To let a sensor read a servo's angle, a Ø6 × 2.5 mm magnet, poled across its diameter, must hang centred under the end of the steel output shaft. The shaft's end face is the datum: it has a Ø3.5 bore, 3.6 deep, inside a Ø6 bearing journal that must not swell, and the sensor's face is about 4.6 mm below it and wants a gap of about 1 mm, with the magnet within 0.25 mm of the axis. The holder passes up through a Ø8.8 hole in the case, turns at 46 rpm and carries no load; 15,000 a year.

The holder must not draw the field away from the sensor, so it is aluminium, 6061-T6, and its floor keeps the magnet 1.1 mm off the steel shaft. That puts the magnet's face 3.6 mm below the shaft's end, 1 mm from the sensor.

It is a round part with a cup below and a plug above, turned from bar: the cup is bored first, then the piece is turned round for the plug.

The plug is Ø3.45 and 2.8 long. It is bonded with 0.05 mm of play, because a press fit would swell the bearing journal around it. The cup has the same play on the magnet. Even if both shift fully one way, the magnet is only 0.05 mm off the axis.

The cup is 2.6 deep, so the magnet sits 0.1 below its rim and can't be knocked. At Ø7.5 it has a wall of 0.72 mm and clears the case by 0.65.

The model, in FreeCAD:

```python
"""Magnet holder. Its top face, which lies on the shaft's end, is z = 0."""

import FreeCAD as App
import Part
from FreeCAD import Vector

LEAD_IN = 0.3  # chamfer at the cup's mouth and the plug's tip
PLUG_D = 3.5
PLUG_L = 2.8
MAGNET_D, MAGNET_T = 6, 2.5
GLUE_PLAY, MAGNET_SUNK = 0.05, 0.1  # the magnet is bonded in the cup and the plug in the shaft, so the lower bearing's journal keeps its size
HOLDER_D, HOLDER_FLOOR = 7.5, 1.1


def turned(profile):
    """The section (r, z) of a turned piece, ready to revolve about z."""
    points = [Vector(r, 0, z) for r, z in profile]
    return Part.Face(Part.makePolygon(points + points[:1]))


cup, plug, seat, depth = HOLDER_D / 2, (PLUG_D - GLUE_PLAY) / 2, (MAGNET_D + GLUE_PLAY) / 2, HOLDER_FLOOR + MAGNET_T + MAGNET_SUNK
section = turned([(cup, 0), (plug, 0), (plug, PLUG_L - LEAD_IN), (plug - LEAD_IN, PLUG_L), (0, PLUG_L),
                  (0, -HOLDER_FLOOR), (seat, -HOLDER_FLOOR), (seat, LEAD_IN - depth), (seat + LEAD_IN, -depth), (cup, -depth)])

result = section.revolve(Vector(0, 0, 0), Vector(0, 0, 1), 360)
Part.show(result)
```
